Thruster units, and one cable socket of the same fit, are screwed into a cabin's wall from inside. Your part gives each one a true, airtight seat in a wall that is neither flat nor accurate.

The wall is 8 mm welded aluminium, a 6 degree cone with an outside radius of 1200 mm at this point. It has a 184 mm hole. Take the middle of its outer face as datum. The unit's flange seats 33.6 mm inward. It is 183 mm across and carries two face O-rings, 126 and 140 mm in bore with 3 mm cord. Six M6 screws pass through it on an 82 mm radius. Two 48 mm barrels, 66 mm apart, reach out through the wall. A heat shield plate is bonded on the wall's outer face over the hole, so the seat may not stand proud of that face.

Cabin air at 0.1 MPa pushes the unit outward; the far side is vacuum. Eight a year.

Sealing needs a flat face that rolled sheet can't give, so this is a thick turned ring of aluminium 6061, welded into the wall.

It is 183 mm across, which leaves 0.5 mm all round in the hole for the weld. The bore is 118 mm: the two barrels span 114. The land from there to the screws carries both O-rings.

The ring is 30 mm long, so its outer end lies 3.6 mm under the wall's face. Over 91.5 mm of half width the wall curves away by 91.5² / (2 × 1200) = 3.5 mm, so the flat end stays just under the surface all round.

Cabin pressure pushes the unit onto the seat with about 1.7 kN. The six M6 threads are 14 mm deep and blind. Through holes would let cabin air past the seals.

CAD program (CadQuery, mm):

```python
"""Port frame. z = 0 is the turned face on which the unit seals, 33.6 inward of the wall's outer face; z runs outward."""

import cadquery as cq

WALL_FRAME_T = 30
WALL_SCREWS = 6
PORT_SEAT = (184, 183, 118, 3.6, 82, (126, 140))
PITCH = {3: 0.5, 4: 0.7, 5: 0.8, 6: 1, 8: 1.25, 10: 1.5, 12: 1.75}


def turned(profile):
    return cq.Workplane("XZ").polyline(profile).close().revolve(360, (0, 0, 0), (0, 1, 0))


def tapped(places, m, depth):
    """Blind threads, with the tap drill three pitches deeper."""
    drill = round(m - PITCH[m], 1)
    end = depth + 3 * PITCH[m]
    hole = turned([
        (0, 0),
        (m / 2, 0),
        (m / 2, depth),
        (drill / 2, depth),
        (drill / 2, end),
        (0, end + 0.3 * drill),
    ]).val()
    return places.eachpoint(lambda place: hole.moved(place))


def wall_frame_shape(seat):
    _, d, bore, *_ = seat
    return [(d / 2, 0), (d / 2, WALL_FRAME_T - 0.5), (d / 2 - 0.5, WALL_FRAME_T)], [(bore / 2 + 1, 0), (bore / 2, 1), (bore / 2, WALL_FRAME_T)]


def wall_frame_screws(seat):
    return cq.Workplane("XY").polarArray(seat[4], 0, 360, WALL_SCREWS)


def lathe_profile(shape):
    """shape: the outside and the bore, each as (r, z) with z rising."""
    outer, inner = shape
    return outer + inner[::-1]


seat = PORT_SEAT

frame = turned(lathe_profile(wall_frame_shape(seat)))
frame = frame.cut(tapped(wall_frame_screws(seat), 6, 14))

result = frame
```
